Please close the open end of a wrist reducer, which is full of grease and washed down from outside (IP67).

The reducer's end face is the datum. It is 228 mm across, with 24 holes for M6 on a 214 mm circle, the first 7.5° from the horizontal. The same screws hold reducer and closure to the casting behind; their heads are 10 mm across. An O-ring of 3 mm cord lies in the face on a mean diameter of 198 mm. Nothing stands proud of the face. When new grease is pumped in, the old has to come out through the middle, by an M10 port that a plug 8 mm long closes.

Keep within 30 mm of the face, as tools pass by. The screws are of class 12.9 and fully tightened, to about 17 kN each, as they also carry the joint's peak torque of 3400 N m. Beyond their clamping there is no load but knocks. 200 a year.

It is a round lid with hardly any load but the screws' clamping, so I turn it from 6061-T6 and drill the hole circle.

The flange is 228 mm across and 9 mm thick. Its flat underside runs from 184 mm outwards, so the O-ring at 198 mm has metal on both sides and the screws lie outside the seal. Above the flange the lid steps in to 196 mm, which leaves 4 mm beside the screw heads, and then to 150 mm. In all it stands 22 mm high.

Inside, two recesses, 184 mm wide to a depth of 5 mm and 130 mm wide to 14 mm, lead the old grease to the middle. The top there is 8 mm thick, just the length of the M10 plug, so the plug ends flush and the thread is fully used.

Under each screw head goes a hardened washer 12 mm across and 1.6 mm thick, as the flange is too soft for bare heads: each would bear on a ring 9.4 mm outside and 6.6 mm inside, or 35 mm², and 17 kN on that is about 480 MPa, where 6061-T6 yields at 276 MPa. The heads would sink in and the joint would lose its grip. The washer brings the pressure down to about 215 MPa and still clears the step by 3 mm. Screws M6x30 then reach 11 mm into the casting, through the reducer's 8 mm flange.

The model, in OpenSCAD:

```openscad
// J5 cap.

$fn = 96;

CLEARANCE = 6.6;  // M6, ISO 273
LEAD_IN = 0.4;
J5_CASE_BOLTS = [24, 214, 7.5];  // count, pitch circle diameter, first angle
THREAD = 10;  // M10, in the middle

// steps of [diameter, up to z]
OUTSIDE = [[228, 9], [196, 16], [150, 22]];
INSIDE = [[184, 5], [130, 14]];

eps = 0.5;


// Copies its children around a pitch circle.
module circle_of(count, pcd, first = 0) {
    for (k = [0 : count - 1])
        rotate([0, 0, first + 360 * k / count])
            translate([pcd / 2, 0, 0])
                children();
}


// The stepped outside and the blind bore, their standing edges chamfered.
module round_body() {
    flange = OUTSIDE[0];
    shoulder = OUTSIDE[1];
    top = OUTSIDE[2];
    mouth = INSIDE[0];
    bore = INSIDE[1];

    rotate_extrude($fn = 384)
        polygon([
            // outside, z rising
            [flange[0] / 2 - LEAD_IN, 0],
            [flange[0] / 2, LEAD_IN],
            [flange[0] / 2, flange[1] - LEAD_IN],
            [flange[0] / 2 - LEAD_IN, flange[1]],
            [shoulder[0] / 2, flange[1]],
            [shoulder[0] / 2, shoulder[1] - LEAD_IN],
            [shoulder[0] / 2 - LEAD_IN, shoulder[1]],
            [top[0] / 2, shoulder[1]],
            [top[0] / 2, top[1] - LEAD_IN],
            [top[0] / 2 - LEAD_IN, top[1]],
            [0, top[1]],
            // bore, z falling
            [0, bore[1]],
            [bore[0] / 2, bore[1]],
            [bore[0] / 2, mouth[1] + LEAD_IN],
            [bore[0] / 2 + LEAD_IN, mouth[1]],
            [mouth[0] / 2, mouth[1]],
            [mouth[0] / 2, LEAD_IN],
            [mouth[0] / 2 + LEAD_IN, 0]
        ]);
}


module j5_cap() {
    difference() {
        round_body();

        // the M6 heads stand on hardened washers, 12 across
        circle_of(J5_CASE_BOLTS[0], J5_CASE_BOLTS[1], J5_CASE_BOLTS[2])
            translate([0, 0, -eps])
                cylinder(d = CLEARANCE, h = OUTSIDE[0][1] + 2 * eps);

        // tapped through the top
        translate([0, 0, INSIDE[1][1] - eps])
            cylinder(d = THREAD, h = OUTSIDE[2][1] - INSIDE[1][1] + 2 * eps);
    }
}


j5_cap();
```
